- Raises a navigation laser above the top of a vehicle's console, so that it sees all round.
- Foot: a flat 2 mm steel sheet, reached from below by M5 × 12 screws.
- Head: three spacers 8 high, a plate 6 thick and 120 square, then the laser. M5 × 25 countersunk screws come down through plate and spacers.
- The laser's window begins 63 mm above its base. The laser's top is 133 mm above the pedestal's head.
- Two antennas beside it stand 98 mm above the sheet and must stay below the window.
- Load: laser and plate, about 1 kg, and a careless push of 100 N at the laser's top.
- Indoors, in plain view. 50 a year.

Height comes first. Spacers, plate and laser put the window 77 mm above the head, so the antennas ask for at least 21. I take 35, which lifts the window 14 mm clear of them.

A round post of 56 mm bar is turned in one go, and 6061 keeps the weight down high on the vehicle. Three M5 threads at each end sit on a 38 circle. A 100 N push at the top makes 100 × (133 + 35) = 16.8 N m at the foot, about 16,800 / (1.5 × 19) = 590 N on the worst screw, which is light for M5.

The threads are 14 deep, and with drill run-out and point each hole reaches about 17.7. Two in line would meet inside 35 mm, so the foot's circle is turned 60° against the head's. A shallow neck, 48 across, runs round below the head. It is painted black.

CAD program (OpenSCAD, mm):

```openscad
// Laser pedestal.

$fn = 96;
eps = 0.01;

SIZE = 5;
CORE = 4.2;
PITCH = 0.8;  // coarse thread
PEDESTAL_D = 56;
PEDESTAL_H = 35;
PEDESTAL_PCD = 38;
PEDESTAL_THREAD = 14;
PEDESTAL_NECK_D = 48;
PEDESTAL_NECK = [23, 30];
CHAMFER = 0.5;

// Places the children on a bolt circle.
module bolt_circle(diameter, count, start = 0) {
    for (k = [0 : count - 1])
        rotate([0, 0, start + 360 * k / count])
            translate([diameter / 2, 0, 0])
                children();
}

// Cutter for a blind coarse thread, drilled three pitches deeper, downward from z = 0.
module tapped(depth) {
    bottom = depth + 3 * PITCH;
    rotate_extrude()
        polygon([
            [0, eps],
            [SIZE / 2, eps],
            [SIZE / 2, -depth],
            [CORE / 2, -depth],
            [CORE / 2, -bottom],
            [0, -bottom - 0.3 * CORE]
        ]);
}

module pedestal_body() {
    r = PEDESTAL_D / 2;
    neck_r = PEDESTAL_NECK_D / 2;
    rotate_extrude()
        polygon([
            [0, 0],
            [r - CHAMFER, 0],
            [r, CHAMFER],
            [r, PEDESTAL_NECK[0]],
            [neck_r, PEDESTAL_NECK[0]],
            [neck_r, PEDESTAL_NECK[1]],
            [r, PEDESTAL_NECK[1]],
            [r, PEDESTAL_H - CHAMFER],
            [r - CHAMFER, PEDESTAL_H],
            [0, PEDESTAL_H]
        ]);
}

module pedestal() {
    difference() {
        pedestal_body();

        // top screws
        translate([0, 0, PEDESTAL_H])
            bolt_circle(PEDESTAL_PCD, 3)
                tapped(PEDESTAL_THREAD);

        // foot screws
        bolt_circle(PEDESTAL_PCD, 3, 60)
            rotate([180, 0, 0])
                tapped(PEDESTAL_THREAD);
    }
}

pedestal();
```
